- Hangs across the front of a mower deck and stops stones and clippings thrown forward at blade height.
- Datum: a row of six M6 bolts in the deck's front lip, 90 mm apart, symmetrical about the middle.
- The deck's top is 24 mm above the row. The lip ends 14 mm below it.
- A steel strip, 500 × 28 mm, presses on it along the row.
- The blades' lower faces are 50 mm below the row; the rim of the blade housing, a steel ring closed all round, is 60 mm below.
- Free width between side brackets: 510 mm.
- It meets stumps and kerbs at 5 km/h and must recover. Sun, frost, wet grass.
- 500 a year.

A stiff apron would bend at the first kerb, so this is a flap of natural rubber, 5 mm thick. It gives way to a stump and falls back. Plain natural rubber cracks in sun and ozone, so order a black grade with antiozonant.

It is 500 mm wide, which leaves 5 mm to each bracket. From the bolt row it rises 18 mm, enough to fill the clamping strip's height, and hangs 62 mm down. That puts its edge 12 mm below the blades and 2 mm below the housing's rim, but what flies at blade height meets the housing's steel ring first. The flap catches what slips out under the rim and rises. A stone that stays lower can still leave through the gap above the ground.

The outline is flat and the same every time, so a steel-rule die cuts edge and holes in one stroke. The holes are 7 mm for M6 bolts, and the strip spreads the clamping between them. Corners have a 4 mm radius so that no tear starts there.

The model, in FreeCAD:

```python
"""Front skirt."""

import FreeCAD as App
import Part
from FreeCAD import Vector

FLAP_T = 5
SKIRT_XS = range(-225, 226, 90)
SKIRT_W = 500


def holes(d, spots):
    """Round holes of one size, as a sketch."""
    return Part.makeCompound([
        Part.Face(Part.Wire(Part.makeCircle(d / 2, Vector(x, -FLAP_T / 2, z), Vector(0, 1, 0))))
        for x, z in spots
    ])


SKIRT_SIZE = (SKIRT_W, 80)
FLAP_HEAD = 18
FLAP_HOLE = 7
size = SKIRT_SIZE
xs = SKIRT_XS

flap = Part.makeBox(size[0], FLAP_T, size[1],
                    Vector(-size[0] / 2, -FLAP_T / 2, FLAP_HEAD - size[1]))
corners = [e for e in flap.Edges if abs(e.CenterOfMass.y) < 0.001]
flap = flap.makeFillet(4, corners)
flap = flap.cut(holes(FLAP_HOLE, [(x, 0) for x in xs]).extrude(Vector(0, FLAP_T, 0)))

result = flap
Part.show(result)
```
